- Clamps a six-port board into a patch panel from behind, and anchors six cables.
- Datum: middle of the board's rear face; x along, y up.
- Board: 105 x 34; 3.2 mm holes at x ±49.7, y -1.8 for ST2.9 x 13 screws (heads 5.5 across, 2.4 high) into posts in front, 6 across. Peg heads stand 1.4 behind it, 2.6 across: for each port, at 15.5 pitch, one 6.3 towards -x at y -6 and one 6.3 towards +x at y 1.2.
- Terminal rows at y ±13, 92.9 long: feet 8.2 wide, 1.8 high, to be held down; bodies 6 wide. Wires enter down to 7 behind the board.
- Steel plate: rear face 14.6 in front of the datum; flanges 41 apart inside, edges 5.1 in front.
- Jack fins in front of the board reach y ±16.5.
- Next carrier at 109 pitch; unit 44.45 high.
- Ties: 2.5 x 1, running along y past the screws.
- Load: plug push, 20 N rearwards at any port.
- 60 °C, V-0.
- 100,000 a year.

Only two screws, 99.4 mm apart, resist the plug's push, so the carrier works as a beam. It is an ABS V0 tray, 108.7 x 43.8 mm with 1.6 mm walls, moulded in an open-and-shut tool.

Two ribs, 12 mm deep and 1.4 thick, pass the board's long edges 0.4 mm away. On their own they see 497 Nmm / 62 mm³ = 8 MPa. Low ribs and a boss round each screw bear on the board.

Windows 6.5 mm wide let the terminal bodies through and overlap their feet by 0.85 a side. The back lies 3.4 mm behind the board, well below the wires. The rim stops 0.3 mm short of the flanges. The legs at the ends, 39.4 mm high and so low enough to pass between the flanges, stand on the plate.

Four bridges on the back take the ties. Their 3.5 x 2 mm tunnels are cored through the floor, so no slide is needed. The screw heads are sunk, and a tie passes over them.

The part in FreeCAD (millimetres):

```python
"""Rear carrier. A tray with its back at z = 0; its end walls run on between the flanges and stand on the plate."""

import math

import FreeCAD as App
import Part
from FreeCAD import Vector

PLAY, ROOM = 0.1, 0.5  # between small mouldings, and between a row of them and its window
DRAFT = 0.5
PANEL_H = 44
SHEET = 1.5
FLANGE_D = 11
MODULE_L = 108.7
PORTS, PORT_PITCH, PORT_Z = 6, 15.5, 20.2
PORT_DROP = PANEL_H / 2 - PORT_Z
BEZEL_T = 2
POST_X = 49.7
SCREW_HEAD_D = 5.5
SCREW_HEAD_H = 2.4
JACK_L = 16.5
BOARD_T = 1.6
SCREW_HOLE = 3.2
ROW_PITCH = 26
BLOCK_W = 6
FOOT_H = 1.8
CARRIER_H, CARRIER_BACK, CARRIER_WALL, CARRIER_R, LEG_H = 43.8, 19.5, 1.6, 0.5, 39.4
RIB_T, RIB_Y, BOSS_D = 1, 8, 8.2
KEEL_L, KEEL_T, KEEL_H, KEEL_Y = 96, 1.4, 12, 18.1
ANCHOR_X, ANCHOR_Y, ANCHOR_W, TIE_SLOT, TIE_GAP, ANCHOR_T = 50.4, 8, 3, 3.5, 2, 1.6
BOARD_FRONT = JACK_L - BEZEL_T
BOARD_BACK = BOARD_FRONT + BOARD_T
FLOOR_T = CARRIER_BACK - BOARD_BACK - FOOT_H
CARRIER_PARTING = CARRIER_BACK - FLANGE_D - 3 * PLAY
SCREW_XYS = [(-POST_X, -PORT_DROP), (POST_X, -PORT_DROP)]
ANCHOR_XYS = [(x, y) for x in (-ANCHOR_X, ANCHOR_X) for y in (-ANCHOR_Y, ANCHOR_Y)]


def drafted_block(length, width, height, base):
    """A block centred on base that narrows by the draft as it rises, or as it sinks if height is negative."""
    x, y, h = length / 2, width / 2, abs(height)
    inset = h * math.tan(math.radians(DRAFT))
    wedge = Part.makeWedge(-x, 0, -y, -y + inset, -x + inset, x, h, y, y - inset, x - inset)
    # a wedge narrows along its y axis
    angle = 90 if height > 0 else -90
    return wedge.rotated(Vector(0, 0, 0), Vector(1, 0, 0), angle).translated(base)


def tie_tunnels():
    """The way for a cable tie under each of the carrier's four anchors, cored through the floor."""
    return [
        drafted_block(TIE_SLOT, ANCHOR_W + 1, -TIE_GAP - FLOOR_T, Vector(x, y, FLOOR_T))
        for x, y in ANCHOR_XYS
    ]


def screw_wells():
    """Wells that sink the screws' heads in the carrier's back, so that a tie passes over them."""
    wells = []
    for x, y in SCREW_XYS:
        head = Part.makeCylinder((SCREW_HEAD_D + ROOM) / 2, SCREW_HEAD_H, Vector(x, y, 0))
        hole = Part.makeCylinder(SCREW_HOLE / 2, FLOOR_T + FOOT_H, Vector(x, y, 0))
        wells.append(head.fuse(hole))
    return wells


def carrier_hollow():
    """The room for the board inside the carrier."""
    hollow = drafted_block(
        MODULE_L - 2 * CARRIER_WALL,
        CARRIER_H - 2 * CARRIER_WALL,
        FLOOR_T - CARRIER_PARTING,
        Vector(0, 0, CARRIER_PARTING),
    )
    edges = [e for e in hollow.Edges if e.CenterOfMass.z < CARRIER_PARTING - 0.01]
    return hollow.makeFillet(CARRIER_R, edges)


carrier = drafted_block(MODULE_L, CARRIER_H, -CARRIER_PARTING, Vector(0, 0, CARRIER_PARTING))
back_edges = [e for e in carrier.Edges if e.CenterOfMass.z < 0.01]
carrier = carrier.makeFillet(CARRIER_R, back_edges).cut(carrier_hollow())

legs = [
    drafted_block(
        CARRIER_WALL, LEG_H, CARRIER_BACK - SHEET - CARRIER_PARTING, Vector(x, 0, CARRIER_PARTING)
    )
    for x in (-(MODULE_L - CARRIER_WALL) / 2, (MODULE_L - CARRIER_WALL) / 2)
]

# two ribs, and a boss round each screw, bear on the board
ribs = [
    drafted_block(PORTS * PORT_PITCH, RIB_T, FOOT_H, Vector(0, y, FLOOR_T))
    for y in (-RIB_Y, RIB_Y)
]
boss_top_r = BOSS_D / 2 - FOOT_H * math.tan(math.radians(DRAFT))
bosses = [
    Part.makeCone(BOSS_D / 2, boss_top_r, FOOT_H, Vector(x, y, FLOOR_T)) for x, y in SCREW_XYS
]

# deep ribs beside the board bear a push on a plug
keels = [
    drafted_block(KEEL_L, KEEL_T, KEEL_H, Vector(0, y, FLOOR_T)) for y in (-KEEL_Y, KEEL_Y)
]

# tie anchors, on both sides of the cables' lane
anchor_l = TIE_SLOT + 2 * ANCHOR_T
anchor_h = TIE_GAP + ANCHOR_T
anchors = [
    Part.makeBox(
        anchor_l, ANCHOR_W, anchor_h, Vector(x - anchor_l / 2, y - ANCHOR_W / 2, -anchor_h)
    )
    for x, y in ANCHOR_XYS
]

# windows for the terminal rows
window_l = PORTS * PORT_PITCH + ROOM
window_w = BLOCK_W + ROOM
windows = [
    Part.makeBox(window_l, window_w, FLOOR_T, Vector(-window_l / 2, y - window_w / 2, 0))
    for y in (-ROW_PITCH / 2, ROW_PITCH / 2)
]

result = (
    carrier.multiFuse(legs + ribs + bosses + keels + anchors)
    .cut(tie_tunnels() + screw_wells() + windows)
    .removeSplitter()
)
Part.show(result)
```
